A lift chain in a forklift mast ends in an M16 threaded stud. This part holds the stud to a vertical steel plate, 8 mm thick, to which it is welded.

Requirements, from the plate's face and the lug's underside:
- Stud axis vertical, 24.5 mm from the plate.
- The chain pulls upward with 7.6 kN, at every lift.
- The stud's thread runs from 25 below the underside to 90 above it. A nut 14.8 high and 24 across flats sits below and another above, and at least 30 mm of thread must stay free above for taking up chain stretch.
- A moving crossbar passes 55 mm from the plate; from 29 mm to one side of the stud it steps out to within 5 mm of the plate.
- Indoor use; hands come near it during chain adjustment.
- Quantity: 240 a year.

A short block with one hole does this job, so it is sawn from S355 flat bar and drilled; a bent bracket would need gussets to be as stiff.

The block is 50 wide, 40 high and stands 46.5 out from the plate, which leaves 8.5 mm to the crossbar and 4 to its step. The pull acts 24.5 mm from the plate: 7,600 x 24.5 = 186 N m. On a root of 50 x 40 that is only 14 MPa, so the height is there for a long joint with the plate, not for the block's own strength. It still leaves about 35 mm of thread for take-up.

The hole is 17.5, a free fit that lets the stud line up with its chain. The nuts seat fully on the block's flat faces. Its edges are broken in the tumbler for the hands that turn the nuts.

The part in FreeCAD (millimetres):

```python
"""Anchor lug. The stud's axis is the z axis, and z runs up from the underside; the plate's face lies at x = 24.5."""

import FreeCAD as App
import Part
from FreeCAD import Vector

MAST_FRONT = 74
SHEAVE_X = 2
CHAIN_R = 47.5
ANCHOR_BAR = 40
BULKHEAD_X = MAST_FRONT
CLEAR = {3: 3.4, 4: 4.5, 5: 5.5, 6: 6.6, 8: 9, 10: 11, 12: 13.5, 16: 17.5}

part = Part.makeBox(BULKHEAD_X - SHEAVE_X - CHAIN_R + 22, 50, ANCHOR_BAR, Vector(-22, -25, 0))
part = part.cut(Part.makeCylinder(CLEAR[16] / 2, ANCHOR_BAR))

result = part
Part.show(result)
```
